Between neighbouring fittings in a chiller's refrigerant circuit, this part carries R-134a at up to 20 bar. The copper and brass fittings have sockets 8 mm deep and 8.04 mm in bore and are brazed by torch; the second fitting can be placed wherever the part puts it, up to 60 mm from socket floor to socket floor. At one of the four places a pipe clip with a 19 mm wide rubber cushion must sit on the part between the sockets, and 8,000 are needed a year.

The sockets fix the outside diameter: standard 5/16 inch refrigeration tube, 7.94 mm, leaves 0.1 mm across the joint for the brazing alloy to creep into. Copper brazes readily to both fittings.

The clip sets the length. Two sockets take 16 mm and the cushion 19 mm, so 36 mm leaves 20 mm bare and half a millimetre at each side of the cushion. The same gap lets the torch reach both joints. One length serves all four places.

The wall is 0.7 mm. At 20 bar its hoop stress is 2 x 6.54 / (2 x 0.7) = 9 MPa, low even for copper softened by brazing. The tube is sawn square; its ends must be deburred and clean, because chips would travel to the valves.

The model, in CadQuery:

```python
"""Link tube."""

import cadquery as cq

LINE_D, TUBE_WALL = 7.94, 0.7
LINK = 36  # length between socket floors

result = cq.Workplane("XY").circle(LINE_D / 2).circle(LINE_D / 2 - TUBE_WALL).extrude(LINK)
```
